- Lid of a see-through hood over a cassette. Operators look through it, and it should hold back stray ultraviolet light.
- Each machine has three hoods, some hinged left and some right: 60 lids a year.
- Datum: the lid's corner at the hinge and the machine's wall; x along the wall, y away from it.
- Machine wall: at y −2.
- Hood walls under the lid, 5 thick: a side wall with its outer face at x 0, and a front wall with its outer face at y 433, ending at x 445. They are one bent sheet, with an outside radius of 10 at the bend.
- Magnet catch: 48 x 28 x 14, on top of the lid against the machine's wall. Its two M4 threads are at x 366 and 398, y 17. It holds with 20 N.
- Guard switch: on the machine's wall, 2 above the magnet, which is coded for it. It turns on when the magnet is within 3 mm, and off at 8; the machine runs only while it is on.
- The hood swings open by 90 degrees, by hand.

The lid must be clear enough to look through, hold back ultraviolet and suit hoods of both hands.

**Material.** Amber acrylic, 5 mm thick like the walls. The lid is cemented to their upper edges, so no frame blocks the view.

**Process.** It is a flat pane of 445 x 433 mm, cut by laser with its holes in one pass. Before it is cemented it is annealed for two hours at 80 °C and cooled slowly, as cement crazes the stressed edges that a laser leaves. Sixty a year need no tool. Since nothing is bent or countersunk, it has no upper side: turned over, it fits a hood hinged on the other side.

**Outline.** The outer edges are flush with the side and front walls. All corners have a 10 mm radius. At the bend this follows the wall below, and at the free corners it takes the points off the lid. The front wall, though, ends square, and its upper corner stands out 4 mm past the lid's round: once the cement has set, it must be filed back to the lid's edge. Toward the machine the pane stops 2 mm short of the wall.

**Catch.** Two 4.5 mm holes, 32 mm apart, take the magnet's M4 screws from below. They lie near the free end, far from the hinge, where 20 N holds the hood best.

**Sag.** The lid is held along two edges only. Unpropped, even on quite rigid walls, its own weight would let the free corner sink by 0.048 x 58 Pa x (0.44 m)⁴ / 38 N m = 2.7 mm, and the catch by 2 mm. The magnet would then lie at least 4 mm from the switch, which needs 3. So the designer of the machine's wall is asked for a smooth steel rest under each lid's magnet, 15 mm wide, with its middle at x 382, and reaching 15 mm out from the wall. Its first 7 mm are level with the lid's underside; from there it slopes down by 5 mm to its tip, and so lifts the lid as the hood shuts. On it the magnet lies 2 mm from the switch. The wall must have the rest before the lid is made: as drawn it has none, and without one the lid misses the switch and the machine does not run. The rest is 3 mm thick, as over the cassettes the wall's opening begins 4 mm below the lid. It fits between the heads of the magnet's screws, which are 25 mm apart, and the lid's underside is flat and free there.

The part in build123d (millimetres):

```python
"""Hood top. The lid's corner at the hinge and the machine's wall lies at x 3, y 2; the wall is at y 0, and z = 0 is the middle of the thickness."""

from functools import cache
from itertools import product as cross
from typing import NamedTuple
from build123d import *

Z = Vector(0, 0, 1)
HERE = Location()
CLEARANCE = {3: 3.4, 4: 4.5, 5: 5.5, 6: 6.6, 8: 9}
CAP, BUTTON, GRUB, EARTHING = "ISO4762", "ISO7380", "ISO4026", "earthing screw with captive toothed lock washer"
RETAINING = "bearing retaining screw with locking patch, flat head 19.5,"
SCREW_LENGTHS = {  # the lengths that are kept in stock
    CAP: {3: (8,), 4: (8, 16, 60), 5: (8, 16, 20, 35, 70, 110), 6: (25,), 8: (20,)},
    BUTTON: {4: (8,)},
    RETAINING: {8: (10,)},
    GRUB: {5: (5,)},
    EARTHING: {5: (8,)},
}
SCREW_NAMES = {CAP: "Cap screw", BUTTON: "Button screw", GRUB: "Set screw", EARTHING: "Earth screw", RETAINING: "Retaining screw"}


class Span(NamedTuple):
    """The room that a piece takes in its section."""

    x0: float
    x1: float
    y0: float
    y1: float
    z0: float
    z1: float
    x = property(lambda s: (s.x0 + s.x1) / 2)
    y = property(lambda s: (s.y0 + s.y1) / 2)
    z = property(lambda s: (s.z0 + s.z1) / 2)
    low = property(lambda s: Vector(s.x0, s.y0, s.z0))
    size = property(lambda s: (s.x1 - s.x0, s.y1 - s.y0, s.z1 - s.z0))

    def xs(self, inset=0):
        return self.x0 + inset, self.x1 - inset

    def ys(self, inset=0):
        return self.y0 + inset, self.y1 - inset

    def zs(self, inset=0):
        return self.z0 + inset, self.z1 - inset

    def but(self, **faces):
        return self._replace(**faces)

    def inset(self, x=0, y=0, z=0):
        return Span(*self.xs(x), *self.ys(y), *self.zs(z))


class Screws(NamedTuple):
    """A set of like screws. The points lie on the joint face, way is where the shanks point, grip is what they clamp."""

    kind: str
    d: int
    length: int
    grip: float
    seats: tuple
    size = property(lambda s: f"M{s.d}x{s.length}")
    name = property(lambda s: f"{SCREW_NAMES[s.kind]} {s.size}")

    def on(self, *places):
        return self._replace(seats=tuple(place * seat for place in places for seat in self.seats))


def about(middle, size):
    return middle - size / 2, middle + size / 2


def grid(xs, ys, zs):
    return list(cross(*(v if isinstance(v, tuple) else (v,) for v in (xs, ys, zs))))


def facing(at, z_way, x_way=None):
    return Location(Plane(origin=at, z_dir=z_way, x_dir=x_way))


def screws(d, way, points, grip, bite=None, kind=CAP):
    length = next(n for n in SCREW_LENGTHS[kind][d] if n >= grip + (bite or 1.25 * d))
    return Screws(kind, d, length, grip, tuple(facing(point, way) for point in points))


PANE = 5
DOOR_GAP = 2
HOOD_W = 448
HOOD_D = 435
HOOD_H = 330
HOOD_STILE = Span(0, 3, DOOR_GAP, 55, -130, 130)
HOOD_FRONT = Span(HOOD_STILE.x1, HOOD_W, 14, HOOD_D, *about(0, HOOD_H))
HOOD_TOP = Span(*HOOD_FRONT.xs(), DOOR_GAP, HOOD_D, *about(0, PANE))
HOOD_CATCH = Pos(HOOD_W - 63, 0, PANE / 2)
HOOD_MAGNET_SCREW = screws(4, Z, grid(about(0, 32), 19, 0), PANE, 7)
CUT = Mode.SUBTRACT
FROM_BASE = (Align.CENTER, Align.CENTER, Align.MIN)
SKETCH_PLANE = {"x": Plane.YZ, "y": Plane.XZ, "z": Plane.XY}


def prism(axis, ends, outline, r=0, each=(HERE,), mode=Mode.ADD):
    """An outline on the other two axes, its corners rounded to r, extruded between two places on the axis."""
    way = -1 if axis == "y" else 1
    with BuildPart(mode=Mode.PRIVATE) as feature:
        with BuildSketch(SKETCH_PLANE[axis].offset(way * ends[0])) as sketch:
            with BuildLine():
                Polyline(*outline, close=True)
            make_face()
            if r:
                fillet(sketch.vertices(), r)
        extrude(amount=ends[1] - ends[0], dir=SKETCH_PLANE[axis].z_dir * way)
    with Locations(*each):
        add(feature.part, mode=mode)


def rounded(span, axis, r, each=(HERE,), mode=Mode.ADD):
    """A block whose edges along the axis are rounded."""
    sides = {"x": span.xs(), "y": span.ys(), "z": span.zs()}
    ends = sides.pop(axis)
    (u0, u1), (v0, v1) = sides.values()
    prism(axis, ends, [(u0, v0), (u1, v0), (u1, v1), (u0, v1)], r, each, mode)


def holes_for(fixing, d, start, depth, each):
    """Holes on the axes of a set of screws; a piece that stands in several places gets those of each."""
    with Locations(*[place.inverse() * seat * Pos(0, 0, start) for place in each for seat in fixing.seats]):
        Cylinder(d / 2, depth, align=FROM_BASE, mode=CUT)


def clear(*fixings, each=(HERE,)):
    for fixing in fixings:
        holes_for(fixing, CLEARANCE[fixing.d], -fixing.grip, fixing.grip, each)


@cache
def make_hood_top():
    with BuildPart() as part:
        rounded(HOOD_TOP, "z", 2 * PANE)
        clear(HOOD_MAGNET_SCREW.on(HOOD_CATCH))
    return part.part


result = make_hood_top()
```
